A robot's head tilts between two arms. Each arm is one piece on the outer face of an upright column; the same piece must serve both sides. Datum: the tilt axis.

- Column: 40 mm wide, centred under the axis, its top 112 mm below. M4 bolts at 128, 152 and 212 mm below; 4 mm dowels at 140 and 224, whose distance scatters by 0.12 mm.
- Pivot housing: 27.9 mm spigot on the axis, four M3 screws on a 36 mm circle, turned 7.5° so that the rear one lies lower.
- Right arm only: a servo, case 20 x 40.4 mm, centred 38 mm ahead and 179.6 below, passes through. Its seat is clamped by M4 screws 58 mm ahead, 161.5 and 199.5 below, and slides 2 mm up and down to tension a belt.
- Loads: 6 N sideways at the axis; belt 95 N, 9.5 mm outboard of the column.
- Pivot position: within 0.2 mm.
- 2,000 a year.

The arm stands 112 mm above its column with little room for depth, so I want a thin, stiff, flat piece: 3 mm S235 steel, laser-cut and zinc-plated. The sideways 6 N bends it with 9 MPa at most and moves the pivot about 0.15 mm; the belt adds 95 N x 8 mm / 67 mm³ = 11 MPa. Aluminium of the same thickness would move three times as far.

Two round holes wouldn't fit two dowels whose distance scatters by 0.12 mm. The upper dowel, nearer the pivot, gets a reamed 4.02 mm hole. The lower gets an upright slot of the same width, 1 mm longer, whose flanks only keep the plate from turning. Hole, slot and the M3 threads are machined in one set-up, because laser edges aren't accurate enough.

The pivot hole is 28.2 mm in a round head of 23 mm radius. A nose in front carries a 21.5 x 45.4 mm window for the servo and two slots, 4.5 mm wide and 8.5 long, for the seat's travel. On the left arm they stay empty.

The model, in CadQuery:

```python
"""Arm plate. The tilt axis lies at y = 24, z = 862; y runs to the back, z up."""

import math
import cadquery as cq

PIVOT_Y = 24
PIVOT_Z = 862
TILT_UP = 30
TILT_DOWN = 15
ARM_DOWEL = (4, 22)
DOWEL_FIT = 0.02
DOWEL_SLOT = 1  # one dowel of each pair enters a round hole, the other a slot that points at that hole and is so much longer than wide
PLATE = 3
UPRIGHT = (20, 40, 2.5)
UPRIGHT_TOP = 750
LOWER_BULKHEAD = (522, -92, 92, 462)  # top, front face, back face, lower edge of the front flange
UPPER_BULKHEAD = (UPRIGHT_TOP, -56, 81, 722)
BULKHEAD_BOLTS = (16, 40)
ARM_BOLT_Z = 650
ARM_DOWEL_Z = (638, 722)
BELT_CENTRES, SERVO_Y = 173.7, -14
SERVO_Z = PIVOT_Z - math.sqrt(BELT_CENTRES**2 - (PIVOT_Y - SERVO_Y) ** 2)
SERVO_CASE = (40.4, 20)
SERVO_OFFSET = 10.1
SEAT_SCREWS = [(-20, 8), (-20, -30)]  # from the servo's axis: toward the back, up
PIVOT_PCD = 36
PIVOT_ANGLES = (0, 90, 180, 270)


def polar(r, angle):
    return r * math.cos(math.radians(angle)), r * math.sin(math.radians(angle))


ARM_SLOT_AT, ARM_HOLE_AT = [(PIVOT_Y, z) for z in ARM_DOWEL_Z]
BOLT_Z = [top - dz for top, *_ in (LOWER_BULKHEAD, UPPER_BULKHEAD) for dz in BULKHEAD_BOLTS]
SEAT_SPOTS = [(SERVO_Y + y, SERVO_Z + z) for y, z in SEAT_SCREWS]
MID_TILT = (TILT_UP - TILT_DOWN) / 2
PIVOT_SCREWS = [(PIVOT_Y + y, PIVOT_Z + z) for y, z in (polar(PIVOT_PCD / 2, a - MID_TILT) for a in PIVOT_ANGLES)]

rear, nose, foot = PIVOT_Y + UPRIGHT[1] / 2 - 1.5, SERVO_Y - 29, ARM_DOWEL_Z[0] - 10

servo_window = (
    cq.Workplane("YZ", origin=(0, SERVO_Y, SERVO_Z - SERVO_OFFSET))
    .rect(SERVO_CASE[1] + 1.5, SERVO_CASE[0] + 5)
    .extrude(PLATE)
    .edges("|X")
    .fillet(1)
)

plate = (
    cq.Workplane("YZ")
    .polyline([(4, foot), (rear, foot), (rear, 770), (PIVOT_Y + 23, PIVOT_Z), (PIVOT_Y - 23, PIVOT_Z), (-2, 770), (nose, SERVO_Z + 24), (nose, SERVO_Z - 44)])
    .close()
    .extrude(PLATE)
    .edges("|X")
    .filter(lambda e: e.Center().z < PIVOT_Z - 1)
    .fillet(6)
    .pushPoints([(PIVOT_Y, PIVOT_Z)])
    .circle(23)
    .extrude(PLATE)
    .pushPoints([(PIVOT_Y, PIVOT_Z)])
    .circle(28.2 / 2)
    .cutBlind(PLATE)
    .pushPoints(PIVOT_SCREWS)
    .circle(3 / 2)  # M3
    .cutBlind(PLATE)
    .pushPoints([(PIVOT_Y, z) for z in (ARM_BOLT_Z, *BOLT_Z[2:])])
    .circle(4.5 / 2)
    .cutBlind(PLATE)
    .pushPoints([ARM_HOLE_AT])
    .circle((ARM_DOWEL[0] + DOWEL_FIT) / 2)  # reamed; the dowels set the pivot within 0.2
    .cutBlind(PLATE)
    .pushPoints([ARM_SLOT_AT])
    .slot2D(DOWEL_SLOT + ARM_DOWEL[0] + DOWEL_FIT, ARM_DOWEL[0] + DOWEL_FIT, 90)  # milled; its flanks keep the plate from turning
    .cutBlind(PLATE)
    .cut(servo_window)
    .pushPoints(SEAT_SPOTS)
    .slot2D(4 + 4.5, 4.5, 90)  # the seat slides to tension the belt
    .cutBlind(PLATE)
)

result = plate
```
